A brush roller is driven at one end. At the other it needs a short shaft that stays in the machine's removable end plate and lets the roller be pulled off by hand.

- Datum: the roller's end face, on its axis; outward is positive.
- The roller has a D-shaped socket, 12.1 mm across and 27 mm deep, with its flat 5.1 mm from the axis.
- The bearing has a 10 mm bore and lies from 2.5 to 8.5 mm. Its inner ring is 13.8 mm across outside, and must turn with the shaft.
- The roller needs a little end play.
- Side load up to 50 N at 1,000 rpm; the shaft may not turn inside the socket.
- Water and detergent all day.
- 4,000 a year.

The shaft has two jobs at two fits: tight in the bearing, loose in the roller. The bearing's seat is ground to k5, 10.001 to 10.007 mm, so the ring presses on and the shaft comes away with the end plate. The program draws it at 10.01 mm, 3 µm over, so the drawing must give these limits. The inner end is 11.96 mm across and 26 mm long, an easy slide in the socket, with a chamfer to find the hole.

A flat 5 mm from the axis matches the socket's. It carries no drive, but makes shaft and roller turn as one, so the socket doesn't wear.

Between the two is a 13.5 mm collar. It seats on the inner ring only, clear of the outer one, and stands 0.4 mm off the roller as end play.

With 50 N at the socket's middle, 18.5 mm from the bearing's, the 10 mm section sees at most 50 × 18.5/98 = 9 MPa. Strength is no issue, so I take 303 stainless for wet service and easy turning; then the flat is milled.

The part in build123d (millimetres):

```python
"""Idler stub."""

import math
from build123d import *

BRUSH_X = 150
PULLEY_X = 162
X, Y, Z = Vector(1, 0, 0), Vector(0, 1, 0), Vector(0, 0, 1)
CUT = Mode.SUBTRACT


def plane_at(axis, at):
    """The sketch plane across an axis: (y, z) across x, (x, z) across y, (x, y) across z."""
    return {"x": Plane.YZ.offset(at), "y": Plane.XZ.offset(-at), "z": Plane.XY.offset(at)}[axis]


def radius_of(corner):
    return corner[2] if len(corner) > 2 else 0


def sketch(plane, corners):
    """A closed outline through corners (u, v), or (u, v, radius) where they are rounded."""
    points, ends = [Vector(c[0], c[1]) for c in corners], []
    for k, p in enumerate(points):
        a, b, r = (points[k - 1] - p).normalized(), (points[(k + 1) % len(points)] - p).normalized(), radius_of(corners[k])
        half = math.acos(max(-1, min(1, a.dot(b)))) / 2
        ends.append((p + a * r / math.tan(half), p + (a + b).normalized() * (r / math.sin(half) - r), p + b * r / math.tan(half)) if r else (p,))
    edges = []
    for here, after in zip(ends, ends[1:] + ends[:1]):
        if len(here) == 3:
            edges.append(Edge.make_three_point_arc(*map(plane.from_local_coords, here)))
        if (after[0] - here[-1]).length > 1e-6:
            edges.append(Edge.make_line(plane.from_local_coords(here[-1]), plane.from_local_coords(after[0])))
    return Face(Wire(edges))


def mitres(path, closed):
    """At each corner: the step that moves both its sides 1 mm to the left, and the way it turns."""
    points, out = [Vector(c[0], c[1]) for c in path], []
    for k, p in enumerate(points):
        a = (p - points[k - 1]).normalized() if closed or k else None
        b = (points[(k + 1) % len(points)] - p).normalized() if closed or k < len(points) - 1 else None
        a, b = b if a is None else a, a if b is None else b
        out.append((p, Z.cross(a + b) / (1 + a.dot(b)), a.cross(b).Z))
    return out


def grown(corners, by):
    """The outline moved outward."""
    way = math.copysign(1, sum(a[0] * b[1] - a[1] * b[0] for a, b in zip(corners, corners[1:] + corners[:1])))
    moved = [(p - step * by * way, radius_of(c), by * math.copysign(1, turn * way)) for c, (p, step, turn) in zip(corners, mitres(corners, True))]
    return [(p.X, p.Y, max(r + more, 0.3) if r else 0) for p, r, more in moved]


def rect(u0, u1, v0, v1, r=0):
    return [(u0, v0, r), (u1, v0, r), (u1, v1, r), (u0, v1, r)]


def prism(axis, corners, a, b, flare=0):
    """An outline extruded along an axis from a to b, where it has grown by flare."""
    if flare:
        return blend(axis, corners, a, grown(corners, flare), b)
    return Solid.extrude(sketch(plane_at(axis, a), corners), {"x": X, "y": Y, "z": Z}[axis] * (b - a))


def blend(axis, first, a, second, b):
    return Solid.make_loft([sketch(plane_at(axis, at), corners).outer_wire() for corners, at in ((first, a), (second, b))], ruled=True)


def block(x=(-400, 400), y=(-400, 400), z=(-50, 1300)):
    return prism("z", rect(*sorted(x), *sorted(y)), *sorted(z))


STUB_IN, STUB_COLLAR, STUB_FLAT, DRIVE_END, IDLER_END, END_PLAY = 26, 2.5, 5, 29, 9, 0.4
STUB_R = 5.005  # drawn 10.01 across; to be ground to k5, 10.001 to 10.007


def stub_ends(end):
    return [(5.2, -STUB_IN), (5.98, 0.8 - STUB_IN), (5.98, END_PLAY), (6.75, END_PLAY), (6.75, STUB_COLLAR)], [(4.5, end), (STUB_R, end - 0.5), (STUB_R, STUB_COLLAR)]


def stub_flats(end):
    """Height, shoulder and open end of the flat for the roller; only the shaft at the driven end has a second flat, for its pulley."""
    return [(STUB_FLAT, END_PLAY, -STUB_IN)] + [(4.5, PULLEY_X - BRUSH_X - 1, end)] * (end == DRIVE_END)


end = IDLER_END

inner, outer = stub_ends(end)
with BuildPart() as shaft:
    revolve(sketch(Plane.XZ, [(0, -STUB_IN), *inner, *outer[::-1], (0, end)]), Axis.Z)
    add([block(x=(height, 20), z=span) for height, *span in stub_flats(end)], mode=CUT)

result = shaft.part
```
